- Couples a starter disc to the crankpin of a small engine. It is sprung, so that the disc can be fitted blind and then turned until the two engage.
- Crankpin: blind hole 2.5 mm across and 6.5 mm deep, parallel to the crank and 6.85 mm from its axis.
- Disc: face 0.25 mm from the crankpin's end, with a round notch 2.7 mm across and 1.2 mm deep, its edge broken by 0.2 mm.
- Spring behind it in the hole: 4.5 mm free, 2.0 mm solid.
- Starting torque 0.5 N m, so 73 N sideways.
- Runs in oily fuel mist at up to 25,000 rpm.
- 3,000 a year.

The length is a balance between guidance and spring travel. At 4.5 mm, the pin reaches the notch's floor with 3.05 mm still in the crankpin. While the disc is being fitted the pin is pushed back against its face and the spring shortens to 2.25 mm, just short of solid. A pin more than 0.25 mm longer would jam there.

It is 2.42 mm across, so it slides freely in the 2.5 mm hole. The last 0.2 mm tapers to 2 mm and finds the notch. Between that taper and the notch's broken edge, 0.8 mm of full diameter carries the load: 73 N / (2.42 × 0.8) = 38 MPa. Shear is 16 MPa.

C45 steel, turned, hardened and ground, keeps the edges from being hammered round.

The part in FreeCAD (millimetres):

```python
"""Drive pin."""

import FreeCAD as App
import Part
from FreeCAD import Vector

DRIVE_PIN_D = 2.5
DRIVE_PIN_L = 4.5

radius = (DRIVE_PIN_D - 0.08) / 2
chamfer_h = 0.2
chamfer_r = (DRIVE_PIN_D - 0.08 - 2) / 2

shank = Part.makeCylinder(radius, DRIVE_PIN_L - chamfer_h)
tip = Part.makeCone(
    radius, radius - chamfer_r, chamfer_h, Vector(0, 0, DRIVE_PIN_L - chamfer_h)
)

result = shank.fuse(tip).removeSplitter()
Part.show(result)
```
